At the tail of a drone the two halves of its guard ring meet in a hollow junction, and the hull's foot stands in it. A lower trough carries the loads and is screwed to the foot. This part closes the junction from above and continues the ring's shape. Datum: the trough's rim, on the ring's crest line at the centreline; y aft, z up, in mm.

- Free length between the trough's collars: 39.0 at the rim, widening to 39.2 at the crest.
- The tenons of the ring's two halves reach through the collars and 1.6 further into the junction. They lie about 1.1 inside the ring's section aft, and 1.3 forward and above.
- The ring's section reaches 7.6 aft, 4.6 forward and 11.3 up.
- The hull's foot is a cone: radius 11.8 about y -6.5 at z 2.5, widening to 17.7 about y -8.5 at z 14. It is cut flat at about y -6.8.
- No screws may show from above.
- The junction fills with water and drains below.
- 50,000 a year.

The trough takes the loads, so this is only a skin: an arch of PC-ABS with a wall of 1.05 mm at the rear and 1.2 mm at the front and the crest. It follows the ring's section from z 1 to the crest, 11.3 mm above the rim. It is 38.9 mm long at the rim and 38.7 mm at the crest, which leaves 0.05 mm at each collar at the rim and 0.28 mm at the crest.

The hull's foot cuts a saddle out of the arch. The opening follows the cone with about 0.05 mm of play, so the foot seats in it and hides the edge. Below the foot's end at z 2.5 a strip of the front wall remains, and the rear wall stands higher. These strips hold the two ends together as one piece.

No screws are needed: the cover is trapped between the foot above and the trough below when those two are screwed together. The tenons in its open ends, with about 0.1 mm of play, keep it from sliding aft.

The saddle widens upward and the arch opens downward, which suits a plain two-part mould, parted at the lower edges. The ring's own section would not release: it is widest at z 1, and from there to the rim its rear wall draws in by 0.04 mm, inside and out. So both faces of the front and rear walls run down from z 1 to the rim with 1.15 degrees of draft, opening downward. This leaves a step of about 0.06 mm at the trough's rear wall, and less at the front.

The part in build123d (millimetres):

```python
"""Junction cover. Upper part of the rear junction; the hull's skeg sits in it.

Drawn about the aircraft's origin: the brief's datum lies at y 88, z 14.
"""

import math
from build123d import *

WALL = 1.0
GAP = 0.1  # at the seams
DRAFT = 0.02  # lean of faces along a mould's pull, 1.15 degrees
BELLY_Z = 28
BELLY_HALF_W, BELLY_TAIL_Y = (21.3, 18.3), 79.5  # at the bow and at the tail
SKEG_Z, SKEG_R, SKEG_Y, SKEG_FRONT_Y = 16.5, 11.8, 81.5, 81.2
RING_MID_Z = 15
FLOAT_X = 45
COVER_X = 19.5
JUNCTION_X = 24.4
CREST = [(FLOAT_X, -92.8), (59.4, -87.7), (72.7, -79.4), (83.5, -68), (90.1, -53.8), (92.5, -37), (92.6, -15), (92.6, 10), (92.2, 35), (90.1, 53.8), (84, 68.4), (73.2, 78.8), (59.7, 84.8), (43, 87.5), (JUNCTION_X, 88)]
FLOAT_REAR = (7.6, 4.6, 25.3, 5.4)
COVER_Z = 14


def sin(degrees):
    return math.sin(math.radians(degrees))


def cos(degrees):
    return math.cos(math.radians(degrees))


def ruled(*wires):
    return Solid.make_loft(list(wires), ruled=True)


def across(points, x0=-40, x1=40):
    """A prism along x through (y, z) corners."""
    return Solid.extrude(Face(Wire.make_polygon([(x0, y, z) for y, z in points])), (x1 - x0, 0, 0))


def rounded(corners, r):
    """A closed outline with rounded corners."""
    face = Face(Wire.make_polygon(corners))
    return (face.fillet_2d(r, face.vertices()) if r else face).outer_wire()


def frame(x0, x1, y0, y1, z, r):
    return rounded([(x0, y0, z), (x1, y0, z), (x1, y1, z), (x0, y1, z)], r)


def pad(w, l, z0, z1, r=0.0, at=(0, 0), lean=-DRAFT):
    """A block w x l at z0, which grows by lean a side for each millimetre toward z1."""
    (x, y), grow = at, lean * abs(z1 - z0)
    return ruled(*(frame(x - w / 2 - g, x + w / 2 + g, y - l / 2 - g, y + l / 2 + g, z, r and r + g) for z, g in ((z0, 0), (z1, grow))))


def skeg(inset=0.0, top=BELLY_Z + 0.5):
    """The hull's foot on the ring's rear junction."""
    mix = lambda low, high, z: low + (high - low) * (z - SKEG_Z) / (BELLY_Z - SKEG_Z)
    circle = lambda z: Wire.make_circle(mix(SKEG_R, BELLY_HALF_W[1] - 0.6, z) - 1.3 * inset, Plane((0, mix(SKEG_Y, BELLY_TAIL_Y, z), z), x_dir=(0, -1, 0), z_dir=(0, 0, 1)))
    return ruled(circle(SKEG_Z + inset), circle(top)) & across([(SKEG_FRONT_Y + 1.2 * inset + 0.3, 10), (110, 10), (110, 35), (SKEG_FRONT_Y + 1.2 * inset - 0.3, 35)])


def ring_outline(outer, inner, top, bottom):
    """The ring's section as (outward, z): round outside, nearly flat inside."""
    points = []
    for k in range(16):
        c, s = cos(22.5 * k), sin(22.5 * k)
        full = 1 if c > -1e-9 else 0.8
        points.append(((outer if c > 0 else inner) * math.copysign(abs(c) ** full, c), RING_MID_Z + (top - RING_MID_Z if s > 0 else RING_MID_Z - bottom) * math.copysign(abs(s) ** full, s)))
    return points


def less(section, inset):
    outer, inner, top, bottom = section
    return outer - 1.05 * inset, inner - 1.2 * inset, top - 1.2 * inset, bottom + 1.1 * inset


def arch(inset, half):
    """The ring's section from its widest up; below that its walls open down past the rim, so that the mould releases them."""
    over = [Vector(-half, CREST[-1][1] + r, z) for r, z in ring_outline(*less(FLOAT_REAR, inset))[:9]]  # from the rear over the crest to the front
    drop = RING_MID_Z - COVER_Z + 1
    corners = [over[-1], over[-1] + Vector(0, -DRAFT * drop, -drop), over[0] + Vector(0, DRAFT * drop, -drop), over[0]]
    curve = Edge.make_spline(over, [Vector(0, 0, 1), Vector(0, 0, -1)], parameters=list(range(len(over))))
    return Solid.extrude(Face(Wire([curve, *(Edge.make_line(a, b) for a, b in zip(corners, corners[1:]))])), (2 * half, 0, 0))


with BuildPart() as cover:
    add(arch(0, COVER_X))
    add(pad(2 * COVER_X - GAP, 30, COVER_Z, 30, 0, (0, CREST[-1][1]), -0.01), mode=Mode.INTERSECT)
    add(arch(WALL, JUNCTION_X), mode=Mode.SUBTRACT)
    add(skeg(-0.04), mode=Mode.SUBTRACT)

result = cover.part
```
